Webbing straps close the socket of a prosthetic leg round the thigh, and this link joins two pieces of webbing end to end. Each piece is 25 mm wide and 1.5 mm thick and is folded round its own side of the link; the centres of the two folds lie 10 mm apart. A strap pulls with up to 200 N when the wearer tightens it. The link lies under clothing, gets wet with sweat, and must not fray the webbing or open under load. With four on every leg, 800 are needed a year.

A ring bent from wire has a joint that must be welded, or it can open and catch the webbing. I cut a closed ring from hard 301 stainless strip, 2 mm thick, then tumble it smooth and blacken it.

The slot is 27 mm long, which gives the webbing 1 mm at each edge, and 7.8 mm wide, so both folds pass with room between them. The bars are 2.5 mm wide. Taken as a simple beam over 27 mm, a bar bends under 200 × 27/8 = 675 Nmm; over 2.1 mm³ that is 324 MPa, about a third of what the hard strip bears. Outside, the ring measures 12.8 by 32 mm, with corners rounded to 3.5 mm so that they don't dig into clothing or skin.

The model, in OpenSCAD:

```openscad
// Strap loop.

$fn = 96;

WEB_W = 25;
RING_T = 2;
RING_BAR = 2.5;
RING_SLOT = 7.8;
RING_R = 1;

eps = 0.01;

module oblong(x, y, r) {
    offset(r = r)
        square([x - 2 * r, y - 2 * r], center = true);
}

module ring_outline(grow) {
    oblong(RING_SLOT + 2 * grow, WEB_W + 2 + 2 * grow, RING_R + grow);
}

difference() {
    linear_extrude(height = RING_T)
        ring_outline(RING_BAR);
    translate([0, 0, -eps])
        linear_extrude(height = RING_T + 2 * eps)
            ring_outline(0);
}
```
